Design the lower half of a blimp's dolphin beak. It is part of the gas cell, at 120 to 510 Pa, and takes the equipment tray from below.

Datum: a point at mouth level, 1 mm ahead of the beak's blunt front; x aft, z up.

- Upper half: meets the jaw at z 0. Half-widths are 72 at x 50, 91 at x 95, 110 at x 145 and 168 at x 240.
- Hull: joins at x 240 on a circle of radius 172, centre z +37.
- Tray: three joined boxes, up to 150 g in all. They lie along a chin line through x 150, z -108, which slopes 17° down toward the rear. Along it, from that point: -90.4 to -73.6, 38.8 wide, 80.9 deep; -76.9 to 14.9, 54.8 wide, 38.9 deep; 7.1 to 79.9, 23.8 wide, 20.9 deep. Depths run inward, square to the line.

The tray must stay outside the gas. 30 a year, all gas-tight.

The jaw curves both ways and has to weld to film on two edges, so it is vacuum formed from polyurethane film 0.1 mm thick, drawn as 0.26 mm of fabric of about the same weight.

- The tray's pocket is formed in one with the jaw. A separate pocket would put a seam round three stepped boxes, where leaks are hard to reach.
- The pocket leaves 0.2 mm round the tray. Gas pressure pushes the film onto the tray, which holds the pocket open. Corners are rounded to 2.6 mm so that the film does not split there.
- The chin drops smoothly, from 70 mm below the mouth at x 50 to 106 at x 145 and 135 at the hull, where it meets the band's circle.
- The film is drawn into a hollow tool. The pocket leans 17° to the draw, so a loose core forms it and comes out with the piece.

The front box is only 17 mm long but 81 mm deep. Its core stands up from the tool to within 5 mm of mouth level, so the film meets the core's top first and stays thick on the box's floor. The film thins most where it arrives last, round the foot of the core, where the pocket's walls meet the chin, and that is where each jaw should be tested for leaks.

The part in CadQuery (millimetres):

```python
"""Jaw. The brief's datum lies at x 0, z 223 here."""

import math
import cadquery as cq

HULL = [(240, 260, 172), (300, 273, 203), (375, 288, 233), (465, 300, 261), (590, 313, 290), (740, 324, 314), (920, 335, 334),
        (1130, 344, 344), (1370, 347, 335), (1630, 349, 307), (1900, 356, 264), (2190, 346, 223), (2430, 319, 184), (2625, 281, 148)]
HEAVY_FILM = 0.26
BEAK = [(1, 223, 9), (4, 223, 21), (12, 224, 39), (30, 226, 59), (50, 225, 72), (70, 224, 82), (95, 222, 91), (120, 223, 99),
        (145, 227, 110), (170, 234, 125), (195, 244, 143), (220, 254, 160), HULL[0], (250, 263, 177)]
CREASE_ANGLE, CREASE_WIDTH, CREASE_DEPTH, CREASE_FROM, CREASE_TO = 66, 13, 6, 105, 232  # between forehead and jaw
MOUTH_Z = BEAK[0][1]  # level of the seam between the beak's upper half and the jaw
CHIN = cq.Location((150, 0, 115), (0, 1, 0), 17)  # x runs aft along the chin, z into the beak
WALL, LINER_PLAY = 0.9, 0.2  # of the sintered nylon pieces; between these and the film round them
ROOMS = {"battery": (-89.5, -74.5, 37, 80), "board": (-76, 14, 53, 38), "leads": (8, 79, 22, 20)}  # from, to, width, depth
ROOM_ROUND = 1.5


def polar(length, angle):
    return length * math.cos(math.radians(angle)), length * math.sin(math.radians(angle))


def pillow(x0, x1, wide, z0, z1, edge, grow=0.0):
    """A box about y = 0 with round edges, grown on all sides."""
    return (
        cq.Workplane("XY", origin=(x0 - grow, 0, z0 - grow))
        .box(x1 - x0 + 2 * grow, wide + 2 * grow, z1 - z0 + 2 * grow, centered=(False, True, False))
        .edges()
        .fillet(edge + grow)
    )


def beak_rows():
    """Rows (x, z, r, slope of the side) at even steps along a smooth curve through BEAK."""
    curve = cq.Edge.makeSpline([cq.Vector(x, r, z) for x, z, r in BEAK])
    steps = [k / 30 for k in range(31)]
    return [(p.x, p.z, p.y, math.atan2(t.y, t.x)) for p, t in zip(curve.positions(steps), curve.tangents(steps))]


def beak_body(inset=0.0):
    """The beak as a solid, inset from the middle of its film."""
    sections = []
    for x, z, r, slope in beak_rows():
        share = min(max((x - CREASE_FROM) / (CREASE_TO - CREASE_FROM), 0), 1)
        crease = lambda a: CREASE_DEPTH * math.sin(math.pi * share) ** 2 * math.exp(-((abs(a) - CREASE_ANGLE) / CREASE_WIDTH) ** 2)
        points = [polar(r - crease(a) - inset * math.cos(slope), a) for a in range(-180, 180, 10)]
        outline = cq.Edge.makeSpline(
            [cq.Vector(x + inset * math.sin(slope), y, z + up) for up, y in points],
            periodic=True,
            parameters=list(range(37)),
        )
        sections.append(cq.Wire.assembleEdges([outline]))
    return cq.Solid.makeLoft(sections)


def rooms(grow):
    return [pillow(x0, x1, wide, -12, deep, ROOM_ROUND, grow) for x0, x1, wide, deep in ROOMS.values()]


POCKET_FROM = WALL + LINER_PLAY


def pocketed(inset):
    """The beak as a solid less the pocket in its chin, inset from the outer face of the film."""
    beak = beak_body(inset - HEAVY_FILM / 2)
    pocket = [room.val().moved(CHIN) for room in rooms(POCKET_FROM + inset)]
    return cq.Workplane(obj=beak.cut(*pocket)).clean()


lower_half = cq.Workplane("XY").box(HULL[0][0], 400, MOUTH_Z, centered=(False, True, False))

result = pocketed(0).intersect(lower_half).cut(pocketed(HEAVY_FILM))
```
